Our sweeper is steered by hand through a chain, and I need the large wheel of that drive. It turns the front wheel's carrier 90° each way, slowly.

The chain is 06B-1: 9.525 mm pitch, 6.35 mm rollers, 5.72 mm between the inner plates. The small sprocket has 13 teeth and stands 118.9 mm from your axis. Turning the carrier takes 75 N m at rest, and the steering shaft should see no more than 20 N m.

Your wheel is clamped between two steel spacers, 122 mm across with a 70 mm bore, by six M8 screws on a 100 mm circle. Stay within 95 mm of the axis. It hangs under the floor plate, in dust and some wash water. 1,200 a year.

Keeping the shaft below 20 N m needs a ratio of at least 3.75. With 57 teeth it is 57 / 13 = 4.38, so the shaft sees 17 N m. The pitch radius is then 86.5 mm and the tips reach 88 mm, inside the limit.

The wheel moves slowly and only half a turn, so hobbed teeth aren't needed. Teeth, bore and screw holes are laser-cut together from 4.76 mm C45 plate, which leaves about 0.5 mm a side between the chain's plates. The roller seats have 0.1 mm more radius than the rollers.

The chain pulls with 75 / 0.0865 = 870 N. If one tooth took it all, its 2.4 mm width at the pitch circle would see 870 / (4.76 × 2.4) = 76 MPa in shear. The 70 mm bore matches the spacers, and six 9 mm holes pass the clamping screws. Zinc plating protects it.

CAD program (CadQuery, mm):

```python
"""Chain wheel."""

import math
import cadquery as cq


def polar(length, angle):
    return (length * math.cos(math.radians(angle)), length * math.sin(math.radians(angle)))


def ring(diameter, count, start=0):
    """Points on a pitch circle."""
    return [polar(diameter / 2, start + 360 * k / count) for k in range(count)]


PLATE = 4.76
CLEAR = {3: 3.4, 4: 4.5, 5: 5.5, 6: 6.6, 8: 9, 10: 11, 12: 13.5}  # clearance holes
SLEW_INNER = ring(100, 6, 30)
CHAIN_PITCH = 9.525
CHAIN_ROLLER = 6.35
CHAIN_TEETH = (13, 57)


def pitch_radius(teeth):
    return CHAIN_PITCH / 2 / math.sin(math.pi / teeth)


def toothed(teeth, start=0):
    """The outline of a sprocket, with a roller's seat at the start angle."""
    radius, seat_r = pitch_radius(teeth), CHAIN_ROLLER / 2 + 0.1
    x, y = polar(seat_r, 118)
    flank_r, flank_a = math.hypot(radius + x, y), math.degrees(math.atan2(y, radius + x))
    tip_r, tip_a = radius + 1.8, 180 / teeth - math.degrees(0.5 / radius)
    outline = cq.Workplane("XY").moveTo(*polar(tip_r, start - tip_a))
    for k in range(teeth):
        at = start + 360 * k / teeth
        if k:
            outline = outline.lineTo(*polar(tip_r, at - tip_a))
        outline = (
            outline.lineTo(*polar(flank_r, at - flank_a))
            .threePointArc(polar(radius - seat_r, at), polar(flank_r, at + flank_a))
            .lineTo(*polar(tip_r, at + tip_a))
        )
    return outline.close()


wheel = (
    toothed(CHAIN_TEETH[1], 90)
    .pushPoints([(0, 0)])
    .circle(70 / 2)
    .pushPoints(SLEW_INNER)
    .circle(CLEAR[8] / 2)
    .extrude(PLATE / 2, both=True)
)

result = wheel
```
